Needed: 4,000 a year, two to each circuit breaker. Both lie across its mechanism, between two plates that other parts already hold together.

- Plates: 3 thick, inner faces 86 apart, with 6 mm holes. Nothing may stand out beyond the plates' outer faces.
- In the first place the rod stops the closing toggle. A link 8 mm thick, at mid-span, rests against it 4 mm from its axis. It presses with about 350 N while the breaker is closed, and arrives with a blow. The toggle's return spring also hooks round the rod here, 14 mm from mid-span, and pulls with about 22 N at most.
- In the second place it anchors five small tension springs, about 60 N together, whose eyes hook round it 4 mm from its axis.
- It goes in as the second plate is put on, and must then stay without fasteners.
- The same piece must serve in both places.

Since the plates are already tied, the rod needs no thread or clip. It is 8 mm thick between them and has a spigot of 5.94 at each end for the 6 mm holes. The shoulders stand 0.05 mm off each plate, so the rod is trapped yet never spreads them. Each spigot ends 0.2 mm inside its plate's outer face, 91.6 mm overall. Flush ends, 92 mm overall, would be slightly too long: when the rod shifts by its 0.05 mm of play, one end would stand out by as much. At 91.6 mm that end still lies 0.15 mm inside.

The toggle stop is the harder duty. With 350 N in the middle of an 89 mm span the moment is 7.8 N m, and 7800/50 gives 155 MPa. The return spring, 30.5 mm from the nearer support, adds at most 22 × 30.5/2 = 335 N mm there, or 7 MPa. Mild steel would leave little for the closing blow, so the rod is tempered 42CrMo4, with a margin of four or more. It sags by about 0.1 mm.

As a spring anchor it is far stronger than needed, but one piece then serves both places. It is sawn from bar at full diameter; only the spigots and their 0.5 mm chamfers are turned.

The part in build123d (millimetres):

```python
"""Cross rod. Lies between the mechanism plates, with a spigot in each."""

from math import dist
from build123d import *

ZERO = (0, 0)
REAR = (0, 1, 0)
UP = (0, 0, 1)
CUT = Mode.SUBTRACT
PLAY = 0.06  # off a shaft that runs in a reamed hole
LEAD = 0.5  # chamfer on the end of a shaft
PLATE_IN = 43
PLATE_T = 3
PLATE_OUT = PLATE_IN + PLATE_T
END_GAP = 0.2  # from a spigot's end to the plate's outer face, more than the rod's play


def outline(*points, r=0):
    """A polygon whose corners are rounded by r, or by a point's third number."""
    clockwise = sum((b[0] - a[0]) * (b[1] + a[1]) for a, b in zip(points, points[1:] + points[:1])) > 0
    with BuildSketch() as s:
        Polygon(*[p[:2] for p in (points[::-1] if clockwise else points)], align=None)
        for radius in {p[2] if len(p) > 2 else r for p in points} - {0}:
            corners = [p for p in points if (p[2] if len(p) > 2 else r) == radius]
            fillet([v for v in s.vertices() if any(dist((v.X, v.Y), p[:2]) < 1e-4 for p in corners)], radius)
    return s.sketch


def discs(points, d):
    with BuildSketch() as s, Locations(*points):
        Circle(d / 2)
    return s.sketch


def prism(plane, sketch, length, mode, taper):
    if not taper:
        return extrude(plane * sketch, length, mode=mode)
    drafted = extrude(sketch, abs(length), taper=taper, mode=Mode.PRIVATE)
    return add(plane * (drafted if length > 0 else drafted.mirror(Plane.XY)), mode=mode)


def along_x(sketch, x0, x1, mode=Mode.ADD, taper=0):
    """Extrudes a sketch in (y, z)."""
    return prism(Plane.YZ.offset(x0), sketch, x1 - x0, mode, taper)


def turned(axis, start, *steps, lead=(0, 0)):
    """Revolves steps of (diameter, end) that follow each other along the axis from start; lead chamfers the two ends."""
    profile = [(start, 0)]
    for d, end in steps:
        profile += [(profile[-1][0], d / 2), (end, d / 2)]
    if lead[0]:
        profile[1:2] = [(start, steps[0][0] / 2 - lead[0]), (start + lead[0], steps[0][0] / 2)]
    if lead[1]:
        profile[-1:] = [(end - lead[1], d / 2), (end, d / 2 - lead[1])]
    plane = Plane((0, 0, 0), x_dir=axis.direction, z_dir=REAR if axis == Axis.Z else UP)
    return revolve(plane * outline(*profile, (end, 0)), axis)


d = 8
end_d = 6
grooves = ()
root = 0
width = 0

with BuildPart() as p:
    turned(Axis.X, END_GAP - PLATE_OUT, (end_d - PLAY, 0.05 - PLATE_IN), (d, PLATE_IN - 0.05), (end_d - PLAY, PLATE_OUT - END_GAP), lead=(LEAD, LEAD))
    for x in grooves:
        along_x(discs([ZERO], d + 1) - discs([ZERO], root), x, x + width, CUT)

result = p.part
```
